Background: the lid of a spin coater has a round glass window, pressed upward from below by a clamp. This ring lies between glass and lid, takes the clamp's push, and is the window's visible frame.

Requirements, with z = 0 at the lid's top face, up positive, mm:
- The lid's opening is 260.5, with its upper edge rounded by 3. Below z −3.5 it widens to 266.4, and so forms a lip that must hold the ring down.
- Glass: 262 across, top at z −7.5. A soft sponge channel covers its edge, with an inner diameter of 249 and a fitted thickness of 1 above the glass. The ring must press on it evenly and hide it.
- Keep at least 240 of clear view.
- Nothing may stand above the lid.
- Solvent vapour and wiping; bright finish.
- One for each lid, 150 lids a year.

The ring fills the space between the lip's underside at −3.5 and the sponge at −6.5, so its collar is 3 thick. At 266 across it enters the 266.4 bore, and bears under the lip over 2.45 all round.

Above the collar it narrows to 260 and rises to z −1.5, just below the lid's face, where nothing catches on it. The bore is 248, 0.5 inside the sponge's edge all round, so the channel is hidden and the view stays wide. From a rim of 254 bore the ring steps down to an inner ledge 2 thick, which lets the eye run on to the glass.

All faces are round and two must be parallel, so it is turned, from a ring cut out of 6061 plate. So thin a ring goes oval in three jaws; pie jaws hold it all round. Edges are chamfered 0.3 to 1, and it is polished.

The model, in FreeCAD:

```python
"""Trim ring. The bright rim of the window, stepped down to the glass; the lid's lip holds its collar. Here z = 0 is the ring's underside, 6.5 below the lid's top face."""

import FreeCAD as App
import Part
from FreeCAD import Vector

C03, C05, C1 = -0.3, -0.5, -1  # chamfers, as the third size of a profile's corner
LID_T = 22
LID_Z = 320
TRIM_D = 260
TRIM_SUNK = 1.5
WINDOW_D = 248
WINDOW_BORE = 266.4
TRIM_LIP = 3.5
GLASS_T = 4
GLAZING_FITTED = 1
RING_SEAT = 9.5
GLASS_Z = LID_Z + RING_SEAT + GLAZING_FITTED
TRIM_Z = GLASS_Z + GLASS_T + GLAZING_FITTED


def outline(points):
    """A closed face on the XZ plane; a corner (u, v, r) is chamfered by -r."""
    corners = [Vector(p[0], 0, p[1]) for p in points]
    vertices = []
    for i, p in enumerate(points):
        corner = corners[i]
        if len(p) == 3:
            for neighbour in (corners[i - 1], corners[(i + 1) % len(corners)]):
                direction = (neighbour - corner).normalize()
                vertices.append(corner + direction * -p[2])
        else:
            vertices.append(corner)
    return Part.Face(Part.makePolygon(vertices + vertices[:1]))


def turned(points):
    """Revolves a profile of radii and levels."""
    return outline(points).revolve(Vector(0, 0, 0), Vector(0, 0, 1), 360)


TRIM_T, TRIM_COLLAR, TRIM_STEP = LID_Z + LID_T - TRIM_SUNK - TRIM_Z, LID_Z + LID_T - TRIM_LIP - TRIM_Z, 2
TRIM_PROFILE = [
    (WINDOW_D / 2, 0, C03), (WINDOW_BORE / 2 - 0.2, 0, C03), (WINDOW_BORE / 2 - 0.2, TRIM_COLLAR, C03), (TRIM_D / 2, TRIM_COLLAR), (TRIM_D / 2, TRIM_T, C03),
    (TRIM_D / 2 - 3, TRIM_T, C1), (TRIM_D / 2 - 3, TRIM_STEP), (WINDOW_D / 2, TRIM_STEP, C05),
]

result = turned(TRIM_PROFILE)
Part.show(result)
```
